A 54.5 mm stack, of 108 of these sheets and a last one that is pierced through at the pegs' places so that the stack ends flat, is the magnetic frame and the outer wall of a two-phase stepper motor with 1.8 N m of holding torque, and 5.4 million sheets are needed a year. Inside it turns a 34.86 mm rotor with 50 teeth, 0.85 mm wide, at a gap of 0.07 mm; eight coils of 15 turns of 0.88 mm wire, in slots lined 0.85 mm thick, are wound through the slot mouths and carry current at up to 500 Hz. The stack must stay inside a 58.4 mm square, let M5 screw heads of 8.5 mm pass 23.57 mm from both centre lines, take M3 tie screws at 15.7 and 25 mm from the centre lines, repeated every 90 degrees, and hold together before it is clamped.

Millions of flat, identical sheets mean a progressive die. The steel is 0.5 mm M400-50A, thin enough to limit eddy losses.

Eight poles at 45 degrees lie 6.25 rotor teeth apart, so neighbours are a quarter tooth out of step and serve the two phases. Each has six teeth, 0.85 mm wide, at 7 degrees rather than the rotor's 7.2; they don't all line up at once, which softens the detent. The bore is 35 mm, honed in the stack.

Pole necks are 5.5 mm wide. The yoke carries half their flux, needs 2.75 mm and has 3.2 mm. Slot mouths of 2.2 mm let the wire in.

The corners are scalloped 19 mm from the centre lines, 4.57 mm from the M5 screws' axes. Eight screw holes, of which four are used, let the stack fit either way round. Eight half-sheared pegs of 1.5 mm, 0.25 mm high, lock each sheet into the next.

The model, in CadQuery:

```python
"""Stator lamination."""

import math
import cadquery as cq

SIDE = 56.4
CORNER_R = 3
SCALLOP_AT = 19  # centre line to the flank of a scallop
SCALLOP_R = 4.5  # the head of an M5 socket screw passes along the scallop
TIE_AT = (15.7, 25)
TIE_CLEAR_D = 3.4
SHEET = 0.5
POLES = 8
POLE_ANGLE = 360 / POLES
BORE_D = 35
NECK_W = 5.5
YOKE_AT = 25  # axis to the inside of the yoke
SHOE_AT = 19.1  # axis to the back of the pole shoes
MOUTH_W = 2.2  # opening between two shoes
SLOT_R = 0.8
POLE_TEETH = 6
POLE_TOOTH_ANGLE = 7
POLE_TOOTH_H = 0.9
TOOTH_W = 0.85  # stator and rotor, 0.39 of the pitch
ROOT_R = 0.3  # bottom of a tooth gap
LOCK_D = 1.5  # half-sheared pegs lock each sheet in the next
LOCK_H = 0.25
STATOR_LOCK_AT = 25.5


def tan(angle):
    return math.tan(math.radians(angle))


def polar(radius, angle):
    return cq.Vector(radius * math.cos(math.radians(angle)), radius * math.sin(math.radians(angle)))


def tie_places(hand=1):
    """The four tie screws, seen along the shaft; hand=-1 from the other end."""
    x, y = TIE_AT[0], hand * TIE_AT[1]
    return [(x, y), (-y, x), (-x, -y), (y, -x)]


def body():
    """The square with scalloped corners."""
    return (
        cq.Workplane("XY")
        .box(SIDE, 2 * SCALLOP_AT, SHEET, centered=(True, True, False))
        .union(cq.Workplane("XY").box(2 * SCALLOP_AT, SIDE, SHEET, centered=(True, True, False)))
        .edges("|Z exc (>X or <X or >Y or <Y)")
        .fillet(SCALLOP_R)
        .edges("|Z and (>X or <X or >Y or <Y)")
        .fillet(CORNER_R)
    )


def slot_corners():
    """One half of a winding slot that lies along x: at the shoe, at the yoke, and the outer corner."""
    half = POLE_ANGLE / 2
    at_yoke = polar(YOKE_AT, half) + polar(NECK_W / 2, half - 90)
    return [
        (SHOE_AT, at_yoke.y - (at_yoke.x - SHOE_AT) * tan(half)),
        (at_yoke.x, at_yoke.y),
        (YOKE_AT / math.cos(math.radians(half)), 0),
    ]


def stator_slot():
    """Corners (x, y, radius) of a winding slot and its mouth."""
    at_shoe, at_yoke, apex = slot_corners()
    side = [
        (BORE_D / 2 - 1, MOUTH_W / 2, ROOT_R),
        (SHOE_AT, MOUTH_W / 2, ROOT_R),
        (*at_shoe, SLOT_R),
        (*at_yoke, SLOT_R),
    ]
    return [*side, (*apex, SLOT_R), *[(x, -y, r) for x, y, r in reversed(side)]]


def tooth_gap(tips, pitch_angle, depth):
    """Corners (x, y, radius) of a gap that lies along x between two teeth; depth counts outward from the tips."""
    mouth = polar(tips, pitch_angle / 2 - math.degrees(TOOTH_W / 2 / tips))
    root = cq.Vector(tips + depth, 1.1 * ROOT_R)
    clear = mouth + (mouth - root) * 0.4
    return [
        (clear.x, clear.y, 0.8 * ROOT_R),
        (root.x, root.y, ROOT_R),
        (root.x, -root.y, ROOT_R),
        (clear.x, -clear.y, 0.8 * ROOT_R),
    ]


def pole_gap_angles():
    return [
        POLE_ANGLE * pole + POLE_TOOTH_ANGLE * (n - (POLE_TEETH - 2) / 2)
        for pole in range(POLES)
        for n in range(POLE_TEETH - 1)
    ]


def rounded_outline(corners):
    outline = cq.Sketch().face(cq.Wire.makePolygon([cq.Vector(x, y, 0) for x, y, _ in corners], close=True))
    for x, y, r in corners:
        outline = outline.reset().vertices(cq.selectors.NearestToPointSelector((x, y, 0))).fillet(r)
    return outline.reset()


def around(outline, angles):
    """The outline cut out at each angle about the shaft, as solids."""
    turned = [outline.moved(cq.Location((0, 0, 0), (0, 0, 1), angle)) for angle in angles]
    return cq.Workplane("XY").placeSketch(*turned).extrude(SHEET)


def stator():
    gap = rounded_outline(tooth_gap(BORE_D / 2, POLE_TOOTH_ANGLE, POLE_TOOTH_H))
    slot = rounded_outline(stator_slot())
    ties = [*tie_places(), *tie_places(-1)]  # eight holes: the stack fits either way round
    return (
        body()
        .cut(cq.Workplane("XY").circle(BORE_D / 2).extrude(SHEET))
        .cut(around(slot, [POLE_ANGLE * (n + 0.5) for n in range(POLES)]))
        .cut(around(gap, pole_gap_angles()))
        .cut(cq.Workplane("XY").pushPoints(ties).circle(TIE_CLEAR_D / 2).extrude(SHEET))
    )


locks = cq.Workplane("XY").polarArray(STATOR_LOCK_AT, 0, 360, POLES).circle(LOCK_D / 2).extrude(LOCK_H)

sheet = stator().cut(locks).union(locks.translate((0, 0, SHEET)))

result = sheet
```
